An electrical cabinet has two sheet doors, each turning on an upper and a lower pin. This part holds one pin inside the cabinet.

- It is fixed to the inner face of the cabinet's 2 mm front sheet. The pin's axis is upright, 10 mm behind that face.
- The pin is a shoulder screw: shoulder 6 mm in diameter and 10 long, thread M5, 9.5 long. The shoulder must seat on a flat face.
- The door weighs 5 kg and the pins are 370 mm apart. With someone leaning on the open door, a pin is pushed sideways with 430 N.
- The pin is screwed in from the door's side, and nobody can hold a nut behind it.

The yearly need is 600.

No nut can be held, so the thread has to be in the part itself. A piece of 25 x 8 flat bar in S235, sawn 63 long, gives eight millimetres of M5, which is ten turns, and a flat face for the shoulder.

The hole lies 10 mm from the long edge that is welded to the front sheet, and 15 mm from one end. Behind the hole 12.5 mm remain. The other end meets a tube in the cabinet's corner, 48 mm from the pin, and is welded to it. Two of the cabinet's four lugs are turned over, so that this end points to the side wall at every pin.

The front sheet alone is too weak to hold a lug. On the open door the push is square to the sheet, and the door's flange bears on the pin about 11 mm from the bar's far edge. That is 4.7 N m; with a short lug, 30 wide, it would be about 240 MPa in the sheet, over 30 x 2^2 / 6 = 20 mm3, and DC01 is sure to stand only 140. The cabinet's designer is therefore asked for a square tube 25 x 25 x 3, 385 long, upright in each corner of front sheet and side wall, welded to both. The push is then 20.6 N m at the tube; over 8 x 25^2 / 6 = 833 mm3 that is 25 MPa in the bar. A door's two pins are pushed opposite ways, so the tube between them is twisted with the same 20.6 N m; over 2 x 22^2 x 3 = 2904 mm3 that is 7 MPa.

A bent sheet bracket would need a rivet nut for the thread. Sawn bar needs one cut and one tapped hole, and is powder-coated with the cabinet.

The part in build123d (millimetres):

```python
"""Door lug.

The origin is on the pin's axis, in the face that the shoulder seats on.
x runs to the rear; the front sheet's inner face is at x = -10.
y runs to the tube in the cabinet's corner, which the lug meets at y = 48.
"""

from build123d import *

SHEET = 2
CABINET_X = (-140, 55)
DOOR_PIVOT = (-128, 710)
DOOR_LUG = (25, 63, 8)
DOOR_LUG_END = 15  # from the pin's axis to the free end


def mid(pair):
    return (pair[0] + pair[1]) / 2


def span(pair):
    return abs(pair[1] - pair[0])


def block(x, y, z, mode=Mode.ADD):
    with Locations((mid(x), mid(y), mid(z))):
        Box(span(x), span(y), span(z), mode=mode)


with BuildPart() as lug:
    front = CABINET_X[0] + SHEET - DOOR_PIVOT[0]
    block((front, front + DOOR_LUG[0]), (-DOOR_LUG_END, DOOR_LUG[1] - DOOR_LUG_END), (-DOOR_LUG[2], 0))
    Hole(5 / 2)  # M5

result = lug.part
```
